An inked ribbon, 25.4 mm wide, turns through a right angle at the left end of the print line. Design the post it turns round.

Measure from the seat, a 15 mm flat on an aluminium base, along the post's axis. The base tilts the seat by 2 degrees to suit the ribbon. It has 7.5 mm of metal under the seat, so a tapped hole goes right through, and a stud may reach 10 mm below the seat. The ribbon's centre is at 56.5 mm, and its inner face must run 5 mm from the axis.

A 30 mm platen roller passes beside the post. Its centre is about 45.5 mm above the seat and 20.3 mm from the axis. Other parts leave a radius of 8 mm round the post.

Ribbon tension is 10 N. The ribbon must not climb off, yet an operator drops it in from above. Ink and constant rubbing are normal. Quantity: 1,500 a year.

The ribbon's line fixes the waist at 10 mm diameter. The flanges are the real question, because the platen comes within 5.3 mm of the axis and a 12 mm flange needs 6.

I therefore put both flanges where the roller curves away. The lower one ends at 39 mm, under the roller's widest point, and the upper one starts at 70 mm, above the roller. The ribbon's top edge is at 69.2 mm, so the upper flange holds it with 0.8 mm to spare. A 6 mm cone on top leads the ribbon in.

The post is turned from stainless steel 303, which resists the ink and machines easily. Below the waist it stays 12 mm thick and stands on a shoulder with an M6 stud. A 4 mm cross hole at 14 mm takes a bar for tightening, so no flats are needed.

The turn loads the post with 14 N. Even if the 4.4 mm neck took all the bending, it would see 14 × 56.5 / 8.4 = 94 MPa.

The model, in CadQuery:

```python
"""Tall ribbon post."""

from math import radians, sin
import cadquery as cq

PRINT_Z = 45
POST_D = 10
POST_X = 229
RIBBON_Z, SKEW = PRINT_Z + 3, 2
POST_FLANGE = 12
POST_STUD = 10
POST_WAIST = 27
POST_CONE = 6
TOMMY_D = 4
TOMMY_Z = 14
POST_RISES = [RIBBON_Z + 0.5 - s * round(POST_X * sin(radians(SKEW))) for s in (-1, 1)]


def post_heights(rise):
    """The waist's two ends and the top; the lower flange stays under the platen's belly."""
    return min(rise - POST_WAIST / 2, PRINT_Z - 6), rise + POST_WAIST / 2, rise + POST_WAIST / 2 + 1 + POST_CONE


rise = POST_RISES[0]

r, flange, (low, high, top) = POST_D / 2, POST_FLANGE / 2, post_heights(rise)
post = (
    cq.Workplane("XZ")
    .polyline([(0, -POST_STUD), (2.3, -POST_STUD), (3, 0.7 - POST_STUD), (3, -2), (2.2, -2), (2.2, 0), (flange, 0), (flange, low), (r, low), (r, high),
               (flange, high), (flange, top - POST_CONE), (flange - POST_CONE / 2, top), (0, top)])
    .close()
    .revolve(360, (0, 0), (0, 1))
)
tommy_hole = cq.Workplane("YZ").center(0, TOMMY_Z).circle(TOMMY_D / 2).extrude(POST_FLANGE, both=True)
post = post.cut(tommy_hole)  # a bar in this hole tightens it

result = post
```
